Two folding arms hinge at the end of each boom on our spraying drone. This plate closes the fork there and holds one end of both hinge pins. The same part has to work above and below the fork.

Datum: the fork's centre on its flat face; x points away from the body.
- Pins, 4 mm: (0.2, ±29.4).
- Each arm turns on a barrel 10 mm across, whose end lies 12 mm below the flat face. A 2 mm rubber washer there must be squeezed to 1.6 mm for friction.
- Two round pilots, 6 mm across and 2 mm high, stand at (0, 0) and (-18, 0). The first may carry a moulding stub 0.5 mm high. Under the fork the second is missing: a 6.5 mm antenna hole takes its place. Forks that carry an antenna have a different plate underneath; this one goes under the others.
- Pilot holes for 2.9 mm screws: (-18, 0), on top only, and (-48, ±13). Through bolts, 4 mm: (-38, 0) and (-58, 0).

An unlocked arm pulls sideways on the pin with about 45 N at each plate. Outdoors, with pesticide mist. 60,000 a year.

Flat cover, pin support and washer seat can all be one moulding in PA6-GF30, which is stiff enough and stands outdoor use.

The plate is 3 mm thick and about 87 x 73 mm. At each pin a 10 mm boss reaches 10.4 mm down, so 12 - 10.4 leaves the 1.6 mm that the washer needs. The pin then has 13.4 mm of hole to bear on: 45 / (4 x 13.4) = 0.8 MPa.

Two sockets, 6.3 mm wide and 2 mm deep, drop over the pilots and locate the plate on top of the fork before any screw goes in. The one at the centre has a further pocket 0.6 mm deep, which keeps the stub from holding the plate off its face.

The outline is symmetrical about x, so the part turns over for the underside. There only the centre pilot locates it, and the two through bolts stop it turning; its screw hole at (-18, 0) stays open as a drain. Everything draws in two directions, and a two-part mould without slides makes it.

The model, in build123d:

```python
"""Fork plate."""

import math
from build123d import *

FORK_ANGLE = 42.5
M4_FREE = 4.2
GATE_POCKET_D, GATE_SINK = 4.4, 0.6  # room for the gate's vestige on the piece opposite
FORK_L = 68
FORK_TOP = 22
FORK_PLATE_T = 3
FORK_BOLTS, FORK_SCREWS, FORK_PIP = (-58, -38), [(-18, 0), (-48, 13), (-48, -13)], 3.5
FORK_PILOTS, FORK_PILOT = [FORK_SCREWS[0], (0, 0)], (6, 2)  # they locate the plates
FORK_GATE = FORK_PILOTS[1]  # on the solid pilot
FOLD_GAP = 1.6
PIVOT = (20, 21.5)
BARREL_D = 10
BARREL_HALF = 10
CUT = Mode.SUBTRACT
Z = Vector(0, 0, 1)
SIDES = (1, -1)


def tan(angle):
    return math.tan(math.radians(angle))


def spot(place, *point):
    """A point given in a place's own coordinates."""
    return (place * Pos(*point)).position


def diagonal(angle, out, aside):
    """The x and y of a point `out` along a line at this angle, and `aside` from it."""
    return tuple(spot(Rot(0, 0, angle), out, aside, 0))[:2]


def halved(half):
    """An outline from its half above the x axis."""
    return half + [(x, -y) for x, y in half[::-1] if y]


def inset(points, by):
    """An anticlockwise outline with every side moved inward."""
    corners = [Vector(*p) for p in points]
    normals = [Z.cross(b - a).normalized() for a, b in zip(corners, corners[1:] + corners[:1])]
    return [tuple(p + (m + n) * (by / (1 + m.dot(n))))[:2] for p, m, n in zip(corners, normals[-1:] + normals, normals)]


def sketch(points, r=0, plane=Plane.XY):
    with BuildSketch(plane) as outline:
        Polygon(*points, align=None)
        if r:
            fillet(outline.vertices(), r)
    return outline.sketch


def tiers(points, levels, r=0, plane=Plane.XY, mode=Mode.ADD):
    """An outline lofted through (set back, height) levels."""
    return loft([sketch(inset(points, back), r, plane.offset(z)) for back, z in levels], ruled=True, mode=mode)


def pad(points, z0, z1, r=0, draft=0, plane=Plane.XY, mode=Mode.ADD):
    """An outline extruded from z0 to z1, narrowing by its draft."""
    if draft:
        return tiers(points, [(0, z0), (abs(z1 - z0) * tan(draft), z1)], r, plane, mode)
    return extrude(sketch(points, r, plane.offset(z0)), z1 - z0, dir=plane.z_dir, mode=mode)


def turned(profile, at=(0, 0, 0), way=Z, mode=Mode.ADD):
    """A (radius, height) profile revolved about an axis, at one point or at each of a list."""
    across = Plane((0, 0, 0), z_dir=way).x_dir
    planes = [Plane(p, x_dir=across, z_dir=across.cross(way)) for p in (at if isinstance(at, list) else [at])]
    add([Solid.revolve(sketch(profile, plane=plane).face(), 360, Axis(plane.origin, way)) for plane in planes], mode=mode)


def boss(at, way, d, length, draft=0, mode=Mode.ADD):
    turned([(0, 0), (d / 2, 0), (d / 2 - length * tan(draft), length), (0, length)], at, way, mode)


def bore(at, way, d, length, draft=0):
    boss(at, way, d, length, draft, CUT)


def gate_pocket(at, way):
    bore(at, way, GATE_POCKET_D, GATE_SINK, 30)


def holes(points, d, z0, z1):
    with BuildSketch(Plane.XY.offset(z0)) as circles:
        with Locations(*points):
            Circle(d / 2)
    extrude(circles.sketch, z1 - z0, mode=CUT)


def oblong(length, width, plane):
    with BuildSketch(plane) as outline:
        SlotOverall(length, width)
    return outline.sketch


screws = FORK_SCREWS

x, y = diagonal(FORK_ANGLE, *PIVOT)
with BuildPart() as plate:
    pad(halved([(20, 7), (9, 20), (7, y + 7), (-6, y + 7), (-50, 19), (1 - FORK_L, 9)]), 0, FORK_PLATE_T, 5, 2)
    boss((7, 0, FORK_PLATE_T), Z, 20, 0.6, 20)
    for s in SIDES:
        boss((x, s * y, 0), -Z, BARREL_D, FORK_TOP - BARREL_HALF - FOLD_GAP, 1)
        rib = Plane((-21, s * 18, FORK_PLATE_T), x_dir=(30, s * 17, 0), z_dir=Z)
        extrude(oblong(36, 2, rib), 1)
    boss([(*at, FORK_PLATE_T) for at in screws], Z, 8.4, FORK_PIP, 8)
    bore([(*at, 0) for at in FORK_PILOTS], Z, FORK_PILOT[0] + 0.3, FORK_PILOT[1], 2)
    gate_pocket((*FORK_GATE, FORK_PILOT[1]), Z)
    holes(screws, 3.2, 0, FORK_PLATE_T + FORK_PIP)
    holes([(b, 0) for b in FORK_BOLTS] + [(x, y), (x, -y)], M4_FREE, -FORK_TOP, 6)

result = plate.part
```
